- Fixed body of an upright slide moving a 15 kg instrument 75 mm.
- Positions in mm: "out" from the back plate's front face, heights from its middle, ± from the centre line.
- Back plate: threads M8 at ±98, heights ±160; M6 at ±80, heights 94 and 109.
- Two roller ways, 15 square: 55 out, 252 over both, heights -200 to 100; six M5 screws each, at ±118, every 50 from height -175 to 75.
- Ball screw: 45 out. Bearing housings: 100 wide, backs 18 out, heights -206 to -190 and 96 to 120.4; M6 screws at ±39, heights -198 and 108.
- The upper housing takes 4.3 kN along the screw.
- Nut block: 80 wide, 25 out. Its tongue runs in a rubber frame 78 x 153 x 10, 10 to 20 out, heights -146 to 7.
- Motor plate: 170 wide, underside at 189; M6 screws at ±76, 27 out.
- Moving table's back: 71 out.
- 24 a year, clean room.

Ways, screw bearings and motor must all line up, so one piece carries them. I mill it from 6061-T6 and cut the ways' shoulders, the housings' seats and the motor plate's seat in one set-up.

The ways lie against shoulders 5 mm high and 222 mm apart, which set them parallel. Between them a channel 130 mm wide takes screw and nut, and leaves a 61 mm wall under each way.

Each bearing housing sits in a pocket 2 mm deep. Its edge takes the thrust at 4,300 / (100 x 2) = 21.5 MPa, so the housing's screws need not hold it by friction. The pockets are 116 mm wide, which keeps their 6 mm corner radii clear of the square housings.

The thrust acts 45 mm out from the back plate, a moment of 4.3 x 45 = 194 N m. Four M6 screws beside the upper bearings therefore help the four M8 at the corners. The land under their heads meets the ends of the ways' shoulders in inside corners at ±90, height 100. No end mill can cut these sharp, so they have a 6 mm radius; it touches nothing.

The channel's floor is 20 mm thick, and 10 mm remain behind the rubber frame.

The part in CadQuery (millimetres):

```python
"""Focus body. The fixed ways lie against its shoulders; the bearing housings are let into its channel.

x starts at the back plate's rear face, so it is 20 more than the brief's "out"; y and z are as in the brief."""

import cadquery as cq


def both(*sizes, about=0):
    return sorted(about + side * size for size in sizes for side in (-1, 1))


def row(pitch, count, about=0):
    return [about + pitch * (k - (count - 1) / 2) for k in range(count)]


def grid(us, vs):
    return [(u, v) for u in us for v in vs]


PITCH = {3: 0.5, 4: 0.7, 5: 0.8, 6: 1, 8: 1.25, 10: 1.5, 12: 1.75, 16: 2, 20: 2.5}
CLEARANCE = {3: 3.4, 4: 4.5, 5: 5.5, 6: 6.6, 8: 9, 10: 11, 12: 13.5, 16: 17.5}
COUNTERBORE = {3: 6.5, 4: 8, 5: 10, 6: 11, 8: 15, 12: 20, 16: 26}
FOCUS_RANGE = (-25, 50)
SCREW_X = 65
BACK_PLATE = (20, 440, 430)
BODY_X, BODY_W, BODY_Z, CHANNEL_X, CHANNEL_W = 75, 252, (-210, 189), 40, 130
BODY_SCREWS, BODY_SINK = grid(both(98), both(160)), 10
THRUST_SCREWS, THRUST_LAND_W, THRUST_LAND_END = grid(both(80), [94, 109]), 180, 118  # they hold the body down beside the fixed bearings
THRUST_LAND_R = 6  # the cutter's radius where the land meets the ends of the ways' shoulders
WAY = 15
WAY_PITCH = 50
FIXED_WAY_L = 300
FIXED_WAY_Z = -50
WAY_SHOULDER = 5
SHOULDER_END = FIXED_WAY_Z + FIXED_WAY_L / 2
FIXED_WAY_SCREWS = grid(both(BODY_W / 2 - 8), row(WAY_PITCH, 6, about=FIXED_WAY_Z))
NUT_BLOCK_H = 50
NUT_BLOCK_Z = -82
SCREW_Z = (-190, 101)  # the ball screw's two shoulders, against which its bearings sit
UPPER_BEARING = (12, 32, 20)
BEARING_PROUD = 0.6
HOUSING_W = 100
HOUSING_Y = both(39)
UPPER_HOUSING_Z = (-5, UPPER_BEARING[2] - BEARING_PROUD)
LOWER_HOUSING_Z = (-16, 0)
HOUSING_SEAT = 2
HOUSING_SCREW_Z = (-8, 7)
HOUSING_SCREWS = grid(HOUSING_Y, [shoulder + z for shoulder, z in zip(SCREW_Z, HOUSING_SCREW_Z)])
TONGUE = (9, 60)
OVERTRAVEL = 2
FOCUS_BUFFER_T, FOCUS_BUFFER_END = TONGUE[0] + 1, 12
TONGUE_WAY = [NUT_BLOCK_Z + end + half for end, half in zip(FOCUS_RANGE, both(NUT_BLOCK_H / 2 + OVERTRAVEL))]
FOCUS_BUFFER = TONGUE[1] + 18, [end + more for end, more in zip(TONGUE_WAY, both(FOCUS_BUFFER_END))]
BODY_POCKETS = [  # outline and depth
    *(((HOUSING_W + 16, (z + low - 0.05, z + high + 0.05)), HOUSING_SEAT) for z, (low, high) in zip(SCREW_Z, (LOWER_HOUSING_Z, UPPER_HOUSING_Z))),
    (FOCUS_BUFFER, FOCUS_BUFFER_T),
]
POCKET_RADIUS = 6
MOTOR_PLATE_W = 170
MOTOR_PLATE_SCREWS = grid([-18], both(76))
MOTOR_SEAT_W = MOTOR_PLATE_W + 1


def block(x, width, z):
    """A block over spans in x and z, centred in y."""
    return cq.Workplane("XY", origin=(x[0], 0, z[0])).box(
        x[1] - x[0], width, z[1] - z[0], centered=(False, True, False)
    )


def front(x):
    """The plane that looks forward at x, with coordinates (y, z)."""
    return cq.Workplane("YZ", origin=(x, 0, 0))


def tap(places, m, depth):
    """Blind tapped holes, drilled three pitches deeper than the thread."""
    return places.cboreHole(round(m - PITCH[m], 1), m, depth, depth + 3 * PITCH[m])


back, top = BACK_PLATE[0], BODY_X + WAY_SHOULDER
land_corners = cq.selectors.BoxSelector(
    (BODY_X + 1, -THRUST_LAND_W / 2 - 1, SHOULDER_END - 1), (top - 1, THRUST_LAND_W / 2 + 1, SHOULDER_END + 1)
)

body = (
    block((back, BODY_X), BODY_W, (BODY_Z[0], BACK_PLATE[2] / 2))
    .union(block((BODY_X, top), BODY_W - 2 * WAY, (BODY_Z[0], SHOULDER_END)))
    .union(block((BODY_X, top), THRUST_LAND_W, (SHOULDER_END, THRUST_LAND_END)))
    .edges(land_corners)
    .fillet(THRUST_LAND_R)
    .cut(block((back, BODY_X), MOTOR_SEAT_W, (BODY_Z[1], BACK_PLATE[2] / 2)))
    .cut(block((CHANNEL_X, top), CHANNEL_W, BODY_Z))
)

for (width, z), depth in BODY_POCKETS:
    body = body.cut(block((CHANNEL_X - depth, CHANNEL_X), width, z).edges("|X").fillet(POCKET_RADIUS))

body = (
    body.copyWorkplane(front(top))
    .pushPoints(BODY_SCREWS)
    .cboreHole(CLEARANCE[8], COUNTERBORE[8], BODY_SINK + WAY_SHOULDER)
    .copyWorkplane(front(top))
    .pushPoints(THRUST_SCREWS)
    .hole(CLEARANCE[6])
)
body = tap(body.copyWorkplane(front(BODY_X)).pushPoints(FIXED_WAY_SCREWS), 5, 13)
body = body.copyWorkplane(front(CHANNEL_X)).pushPoints(HOUSING_SCREWS).hole(6)

motor_seat = cq.Workplane("XY", origin=(SCREW_X, 0, BODY_Z[1]))
body = tap(body.copyWorkplane(motor_seat).pushPoints(MOTOR_PLATE_SCREWS), 6, 15)

result = body
```
